Inside a plastic knob with room for 15 mm across, this part turns the knob's torque, up to 1 N m, into 295 N of thrust on a hardened latch bolt. Taking the end face of a fixed brass sleeve with an M12 x 1.25 outside thread as datum, the bolt's shoulder, 5.4 mm across, stands 2 mm out when clamped, with a knurled spigot 4.03 mm across and 3 mm long beyond it. From there the part must be able to move 2 mm further in, and must leave the thread after 3.1 mm outward, where the lead chamfers still nest by 0.6 mm; it then pulls the bolt out against 8 N. It is greased, used outdoors, and made 20,000 times a year.

A thread in the plastic itself would wear and creep, so the knob gets a cap nut, turned from brass C360 bar.

The cup's depth follows from the travel: 2 mm to the stop, 3.1 mm of engaged thread and 0.6 mm of nesting make 5.7 mm. The 3.1 mm is about 2.5 turns; 295 N over half of π × 10.5 × 3.1 mm² is 6 MPa. A relief at the cup's floor, 1.5 mm long and 12.2 mm across, lets the thread run out.

The floor is 3 mm thick with a 4 mm hole, pressed on the spigot up to the shoulder, so thrust goes through the shoulder, and the press fit carries only the pull and the torque that turns the bolt.

Outside it is 14 mm across, which leaves 1 mm of wall round the thread. The groove that keys the plastic lies beside the solid floor, where it does not thin that wall, and a knurl carries the torque.

CAD program (CadQuery, mm):

```python
"""Knob insert. Z runs outward from the cup's mouth; when clamped, the sleeve's end face is at Z = 3.7."""

import cadquery as cq

KEY_W = 1.5
INSERT_KEY_D = 13
SPIGOT_D = 4
SPIGOT_L = 3
THREAD_D = 12
RELIEF_W = 1.5
ENGAGED = 3.1
TAKE_UP = 2
INSERT_D = 14
INSERT_RIM = 0.7
CUP_RELIEF_D = 12.2
THREAD_LEAD = 0.6  # the chamfers at the threads' mouths nest this far before they catch
CUP_L = THREAD_LEAD + ENGAGED + TAKE_UP
INSERT_L = CUP_L + SPIGOT_L


def insert_blank():
    groove = (
        cq.Workplane("XY", origin=(0, 0, INSERT_L - INSERT_RIM - KEY_W))
        .circle(INSERT_D / 2 + 1)
        .circle(INSERT_KEY_D / 2)
        .extrude(KEY_W)
    )
    return cq.Workplane("XY").circle(INSERT_D / 2).extrude(INSERT_L).cut(groove)


# A knurled and grooved cap nut, pressed onto the bolt's spigot as far as the shoulder
relief = (
    cq.Workplane("XY", origin=(0, 0, CUP_L - RELIEF_W))
    .circle(CUP_RELIEF_D / 2)
    .extrude(RELIEF_W)
)
insert = (
    insert_blank()
    .faces("<Z")
    .workplane()
    .cboreHole(SPIGOT_D, THREAD_D, CUP_L)
    .cut(relief)
)

result = insert
```
